This is the sliding leg of a trailer jack. It runs in a 43 mm bore with 230 mm of travel, keeps at least 105 mm of itself inside, and shows 15 mm below the bore's mouth when wound in. On its upper end sits the flange of a screw nut, 42 mm across; the nut's body below is 35.5 mm across and 22 mm long, with three 118 degree conical pockets 12 mm under the flange. The nut must neither turn, at 4.2 Nm, nor lift out. Two fork arms, 41.4 mm high, are welded to the lower end; as the leg winds in, they run up into two opposite slots, 29 mm deep, in the mouth of the outer tube. The load is 1,500 N along the leg with 195 Nm of bending, outdoors and in grease; 60,000 a year.

The length adds up from the travel: 105 + 230 + 15 = 350 mm. An outside diameter of 42 mm leaves 1 mm of play in the bore. With a 3 mm wall the bending stress is 195,000 / 3,347 = 58 MPa, and the 36 mm bore takes the nut's body with 0.5 mm to spare. I choose welded S355 tube, since the fork is welded to it. It must be ordered with the seam's inner bead removed: left as welded, the bead can stand higher than that 0.5 mm and keep the nut out.

The load presses the nut's flange on the tube's end, so no fastener carries it. Against turning and lifting, three dimples are struck into the nut's pockets, 12 mm below the end. They need no loose parts.

The order matters: saw, deburr, weld on the fork, zinc plate, and only then insert the nut and strike the dimples. The lower end stays open, so water drains out.

The model, in OpenSCAD:

```openscad
// Inner tube. The spindle nut's flange sits on its end; dimples, struck into the nut's pockets, key it and keep it down.

$fn = 96;

LEG_D = 42;
LEG_WALL = 3;
LEG_L = 350;
DIMPLES = 3;
DIMPLE_PCD = 30;
DIMPLE_ANGLE = 118;
DIMPLE_DOWN = 12;

eps = 0.01;

// Cones that point at the axis, from 1 mm outside the inner tube's skin in to tip_r.
module dimple_cones(tip_r, height) {
    depth = LEG_D / 2 + 1 - tip_r;
    for (i = [0 : DIMPLES - 1])
        rotate([0, 0, i * 360 / DIMPLES])
            translate([tip_r, 0, height])
                rotate([0, 90, 0])
                    cylinder(h = depth, r1 = 0, r2 = depth * tan(DIMPLE_ANGLE / 2));
}

module make_ring(bore, outside, height) {
    difference() {
        cylinder(h = height, d = outside);
        translate([0, 0, -eps])
            cylinder(h = height + 2 * eps, d = bore);
    }
}

module dimples() {
    intersection() {
        cylinder(h = LEG_L, r = (LEG_D - LEG_WALL) / 2);
        dimple_cones(DIMPLE_PCD / 2, LEG_L - DIMPLE_DOWN);
    }
}

difference() {
    union() {
        make_ring(LEG_D - 2 * LEG_WALL, LEG_D, LEG_L);
        dimples();
    }
    dimple_cones(DIMPLE_PCD / 2 + LEG_WALL, LEG_L - DIMPLE_DOWN);
}
```
